The second section of a double pump is driven from the first through a loose splined sleeve. This gear takes that drive and turns an equal gear 32 away: 12 teeth, module 2.5, 20°, profile shift 0.5.

From the middle of the teeth, forwards:
- bearing block faces at ±7.0, with 0.05 to 0.2 of total end play wanted;
- bushes in both blocks, 18 bore and 20 long, starting 1 behind those faces; rear end wall 22 behind its face;
- a 19 hole through the plate in front;
- the sleeve from 39.5 to 63.5, with 20 internal teeth, module 0.8, 25°, 15 across the tips and 17.9 across the roots;
- the other shaft's end at 52.1, not to be touched.

The gear bore is 37.3. Torque through the sleeve is 33 N m; oil pushes the gear sideways with 9.7 kN. The sleeve must be free to tilt slightly. Quantity: 3,000 a year.

Only the front end needs a drive, so the rear journal is plain and the front one carries on into a neck and a spline. The spline is 17.6 across, passes the 19 hole and ends at 50.9, clear of the other shaft. It is 12 long, and its teeth are 0.12 thin so that the sleeve can tilt.

The neck is 13.9, just under the spline's 14 root, which lets the hob run out. It is the thinnest section, and 33 N m gives it 63 MPa of shear.

The pump teeth copy the mating gear's data. Tips of 37.24 leave 0.03 in the bore, and a 13.88 face leaves 0.12 of end play. Journals of 17.95 load each bush to 4.85 kN / (18 x 20) = 13 MPa.

It is turned and hobbed from 20MnCr5 in one piece. The case is masked off the spline, so that its small teeth stay tough, and the journals are ground.

The model, in CadQuery:

```python
"""Rear drive gear: z = 0 in the middle of the teeth, the splined front end towards -z."""

import math
import cadquery as cq

MODULE, TEETH, SHIFT, PRESSURE_ANGLE, BACKLASH = 2.5, 12, 0.5, 20, 0.1
BORE_D = 37.3
TIP_D = BORE_D - 0.06  # the tips cut their track at the inlet on the run-in stand; the pump is flushed after it
BUSH_ID = 18
JOURNAL_D, JOURNAL_L, JOURNAL_FILLET, CHAMFER = BUSH_ID - 0.05, 21.5, 0.8, 0.5
CENTRE_D, CENTRE_ANGLE = 3, 60  # centre holes for grinding
SPLINE_MODULE, SPLINE_TEETH, SPLINE_PLAY = 0.8, 20, 0.12
SPLINE_ANGLE = 25
SPLINE_D, SPLINE_L, NECK_D, NECK_L = 17.6, 12, 13.9, 10.5
REAR_L = 58
BLOCK_L = 22
END_PLAY = 0.12
REAR_FACE = REAR_L - 2 * BLOCK_L - END_PLAY


def polar(r, degrees):
    return cq.Vector(r * math.cos(math.radians(degrees)), r * math.sin(math.radians(degrees)), 0)


def point_length(d, angle):
    return d / 2 / math.tan(math.radians(angle / 2))


def toothed(module, teeth, angle, tip_d, shift=0, backlash=0):
    """The outline of an involute gear or spline."""
    alpha, pitch_r, step = math.radians(angle), module * teeth / 2, 360 / teeth
    base_r, root_r = pitch_r * math.cos(alpha), pitch_r - (1.25 - shift) * module
    thickness = module * (math.pi / 2 + 2 * shift * math.tan(alpha)) - backlash
    half = thickness / 2 / pitch_r + math.tan(alpha) - alpha
    first = math.tan(alpha) - (1 - shift) * module / math.sin(alpha) / base_r
    last = math.sqrt((tip_d / 2 / base_r) ** 2 - 1)
    rolls = [first + (last - first) * k / 6 for k in range(7)]
    flank = [(base_r * math.hypot(1, t), math.degrees(half - t + math.atan(t))) for t in rolls]
    foot = flank[0][1] + 0.6 * (step / 2 - flank[0][1])  # where the root fillet ends
    edges = []
    for at in (k * step for k in range(teeth)):
        rising = [polar(r, at - a) for r, a in flank]
        falling = [polar(r, at + a) for r, a in reversed(flank)]
        edges += [
            cq.Edge.makeTangentArc(polar(root_r, at - foot), polar(1, at - foot + 90), rising[0]),
            cq.Edge.makeSpline(rising),
            cq.Edge.makeThreePointArc(rising[-1], polar(tip_d / 2, at), falling[0]),
            cq.Edge.makeSpline(falling),
            cq.Edge.makeTangentArc(polar(root_r, at + foot), polar(1, at + foot - 90), falling[-1]),
            cq.Edge.makeThreePointArc(
                polar(root_r, at + foot), polar(root_r, at + step / 2), polar(root_r, at + step - foot)
            ),
        ]
    return cq.Wire.assembleEdges(edges)


face = REAR_FACE
r, neck, spline = JOURNAL_D / 2, NECK_D / 2, SPLINE_D / 2
end = face / 2 + JOURNAL_L
start = end + NECK_L
tip = start + SPLINE_L
centre = point_length(CENTRE_D, CENTRE_ANGLE)

# splined front end, gear, plain rear end
gear = (
    cq.Workplane("XZ")
    .moveTo(0, -tip + centre)
    .lineTo(CENTRE_D / 2, -tip)
    .lineTo(spline - CHAMFER, -tip)
    .lineTo(spline, -tip + CHAMFER)
    .lineTo(spline, -start)
    .lineTo(neck, -start + spline - neck)
    .lineTo(neck, -end - JOURNAL_FILLET)
    .tangentArcPoint((neck + JOURNAL_FILLET, -end), relative=False)
    .lineTo(r - CHAMFER, -end)
    .lineTo(r, -end + CHAMFER)
    .lineTo(r, -face / 2 - JOURNAL_FILLET)
    .tangentArcPoint((r + JOURNAL_FILLET, -face / 2), relative=False)
    .lineTo(TIP_D / 2, -face / 2)
    .lineTo(TIP_D / 2, face / 2)
    .lineTo(r + JOURNAL_FILLET, face / 2)
    .tangentArcPoint((r, face / 2 + JOURNAL_FILLET), relative=False)
    .lineTo(r, end - CHAMFER)
    .lineTo(r - CHAMFER, end)
    .lineTo(CENTRE_D / 2, end)
    .lineTo(0, end - centre)
    .close()
    .revolve(360, (0, 0, 0), (0, 1, 0))
)

tooth_gaps = (
    cq.Workplane("XY")
    .circle(TIP_D)
    .newObject([toothed(MODULE, TEETH, PRESSURE_ANGLE, BORE_D + 0.2, SHIFT, BACKLASH)])
    .toPending()
    .extrude(face, both=True)
)
spline_gaps = (
    cq.Workplane("XY")
    .circle(SPLINE_D)
    .newObject([toothed(SPLINE_MODULE, SPLINE_TEETH, SPLINE_ANGLE, SPLINE_D + 0.1, backlash=SPLINE_PLAY)])
    .toPending()
    .extrude(-(NECK_L + SPLINE_L))
    .translate((0, 0, -(end + NECK_L / 2)))
)

result = gear.cut(tooth_gaps).cut(spline_gaps)
```
